The left wall of a tracked mower's frame joins the track beam, drive, deck lift and dozer arm. Datum: x forward from the middle roller's axle, z up from the ground.

- Track beam, welded on: top at z 160, x -285 to 329, near edge 32 mm outboard of the wall.
- Gear motor: 80 mm body through the wall at (-214, 276), four M8 on a 100 mm circle at 45°.
- Lift pivots: 16 mm bolts at (304, 311) and (22, 311).
- Lift actuator's foot: on top at z 334, x 60 to 100, centred 17 mm inboard; 1,500 N.
- Rear cross member: underside z 287, front face x -277.
- Front shelf: top z 334, x 350 to 410, edge 32 mm inboard.
- Hood's foot: M6 weld nut under the top at x -31, 18 mm inboard, in an 8 mm hole.
- Leads to the front: grommet in a 16 mm hole through the top at x -80, 20 mm inboard.
- Dozer arm: M10 pivot at (433, 178), 1,430 N rearward and 1,570 N up.
- A 6 mm doubler, welded inside from x 170 to 405, takes that pivot's bending.
- Outdoors, 400 a year.

One wall has to offer a shelf for the actuator, a seat on the beam and a long reach to the dozer pivot. I cut it from 4 mm S355 by laser and fold it twice, so that rail, web and foot are one piece.

The rail turns 32 mm inward at z 334. The foot turns 47 mm outward and laps the beam by 15 mm for welding. A step at the rear seats the cross member.

The dozer pivot sits in a tongue with a 17 mm radius round its 10.2 mm hole. The foot stops at x 329 with a 6 mm relief, so the fold does not tear into the tongue. That leaves only 16 mm of web, which could not carry 1,570 N at 101 mm; the doubler bridges it.

The motor's opening is 80.4 mm. Ahead of x 243 the web is open from z 259 down to the tongue. A lashing hole and two spare 10 mm holes are cut too.

The part in FreeCAD (millimetres):

```python
"""Left side plate."""

import math
import FreeCAD as App
import Part
from FreeCAD import Vector

CLEAR = {3: 3.4, 4: 4.5, 5: 5.5, 6: 6.6, 8: 9, 10: 11, 12: 13.5}  # ISO 273 medium
COVER_HOLE = {6: 7, 8: 10}  # ISO 273 coarse, where a cover meets the welded frame
WELD_NUT = {6: (11, 5, 8), 8: (14, 6.5, 10.5)}  # DIN 929: flats, height, hole
SPROCKET = (-214, 276)
PLATE, SIDE_Y = 4, 288
RAIL_Z, RAIL_W, RAIL_FRONT, RAIL_LOW = 334, 32, 410, 259
SIDE_REAR, STEP_X, STEP_Z, SIDE_FOOT = -318, -277, 287, 47
ACCESSORY_HOLES, ACCESSORY_PITCH = (-68, 227), 40  # a pair for M8, one above the other, ahead of the sprocket
BEAM_TOP = 160
BEAM_FRONT = 329
HARNESS_HOLE = (-80, 268)
RAIL_CHAMFER = 3
MOTOR_BOLT_R = 50
GEAR_D = 80
FRONT_PIVOT, REAR_PIVOT = (304, 311), (22, 311)
DOZER = (433, 178)
FOOT_BOLT = (-31, 270)


def polar(start, length, angle):
    """The point at that length and angle from start."""
    return (start[0] + length * math.cos(math.radians(angle)), start[1] + length * math.sin(math.radians(angle)))


def corner(before, here, after, radius):
    """Start, middle and end of the arc that rounds the corner here."""
    u, v = (before - here).normalize(), (after - here).normalize()
    half = u.getAngle(v) / 2
    back = radius / math.tan(half)
    return (here + u * back, here + (u + v).normalize() * (radius / math.sin(half) - radius), here + v * back)


def outline(*spots):
    """A flat face through points and arcs (start, middle, end), joined by lines."""
    runs = [s if isinstance(s, tuple) else (s,) for s in spots]
    edges = []
    for k, run in enumerate(runs):
        if len(run) == 3:
            edges.append(Part.Arc(*run).toShape())
        onward = runs[(k + 1) % len(runs)][0]
        edges.append(Part.LineSegment(run[-1], onward).toShape())
    return Part.Face(Part.Wire(edges))


def section(y, z):
    """Point of the folded section, at the rear end."""
    return Vector(SIDE_REAR, y, z)


def side(x, z):
    """Point on the inner face of the web."""
    return Vector(x, -PLATE, z)


def web_hole(spot, radius):
    return Part.makeCylinder(radius, PLATE, side(*spot), Vector(0, 1, 0))


def rail_hole(spot, radius):
    return Part.makeCylinder(radius, PLATE, Vector(spot[0], spot[1] - SIDE_Y, RAIL_Z - PLATE))


MOTOR_HOLES = [polar(SPROCKET, MOTOR_BOLT_R, a) for a in (45, 135, 225, 315)]


def make_left_side_plate():
    """Web with the rail folded in and a foot folded out; y = 0 is the outer face."""
    foot, foot_end, tongue_r = BEAM_TOP + PLATE, BEAM_FRONT, 17
    nose, low, high = DOZER[0] + tongue_r, DOZER[1] - tongue_r, DOZER[1] + tongue_r

    rail_top, rail_under = section(-RAIL_W, RAIL_Z), section(-RAIL_W, RAIL_Z - PLATE)
    foot_top, foot_under = section(SIDE_FOOT, foot), section(SIDE_FOOT, BEAM_TOP)
    outer_high, outer_low = section(0, RAIL_Z), section(0, foot)
    inner_high, inner_low = section(-PLATE, RAIL_Z - PLATE), section(-PLATE, BEAM_TOP)
    plate = outline(
        rail_top,
        corner(rail_top, outer_high, outer_low, 2 * PLATE),
        corner(outer_high, outer_low, foot_top, PLATE),
        foot_top,
        foot_under,
        corner(foot_under, inner_low, inner_high, 2 * PLATE),
        corner(inner_low, inner_high, rail_under, PLATE),
        rail_under,
    ).extrude(Vector(RAIL_FRONT - SIDE_REAR, 0, 0))

    # seat of the rear cross member
    seat = Part.makeBox(STEP_X - SIDE_REAR, 2 * SIDE_FOOT, RAIL_Z - STEP_Z, Vector(SIDE_REAR, -SIDE_FOOT, STEP_Z))

    a, b, c, d = side(243 + 38, 183), side(290, 183), side(385, high), side(RAIL_FRONT, high)
    opening = outline(
        side(RAIL_FRONT, RAIL_LOW + RAIL_CHAMFER),
        side(RAIL_FRONT - RAIL_CHAMFER, RAIL_LOW),
        (side(243 + 38, RAIL_LOW), side(243, RAIL_LOW - 38), a),
        corner(a, b, c, 60),
        corner(b, c, d, 60),
        d,
    ).extrude(Vector(0, PLATE, 0))

    # bend relief
    relief = Part.makeBox(RAIL_FRONT - foot_end, 2 * SIDE_FOOT, foot + 8 - BEAM_TOP, Vector(foot_end, -SIDE_FOOT, BEAM_TOP))
    plate = plate.cut([seat, opening, relief])

    heel = side(foot_end + 6, foot + 10)
    tongue = outline(
        side(RAIL_FRONT, high),
        side(RAIL_FRONT, foot + 10),
        heel,
        corner(heel, side(foot_end + 6, low), side(nose, low), 4),
        (side(DOZER[0], low), side(nose, DOZER[1]), side(DOZER[0], high)),
    ).extrude(Vector(0, PLATE, 0))
    plate = plate.fuse(tongue).removeSplitter()

    holes = [web_hole(SPROCKET, GEAR_D / 2 + 0.2)]
    holes += [web_hole(p, CLEAR[8] / 2) for p in MOTOR_HOLES]
    holes += [web_hole(p, 16.5 / 2) for p in (FRONT_PIVOT, REAR_PIVOT)]
    holes.append(web_hole(DOZER, 10.2 / 2))
    holes.append(web_hole((385, RAIL_LOW + 13), CLEAR[8] / 2))  # lashing hole
    for dz in (-ACCESSORY_PITCH / 2, ACCESSORY_PITCH / 2):
        holes.append(web_hole((ACCESSORY_HOLES[0], ACCESSORY_HOLES[1] + dz), COVER_HOLE[8] / 2))
    holes.append(rail_hole(FOOT_BOLT, WELD_NUT[6][2] / 2))
    holes.append(rail_hole(HARNESS_HOLE, 16 / 2))
    return plate.cut(holes).removeSplitter()


result = make_left_side_plate()
Part.show(result)
```
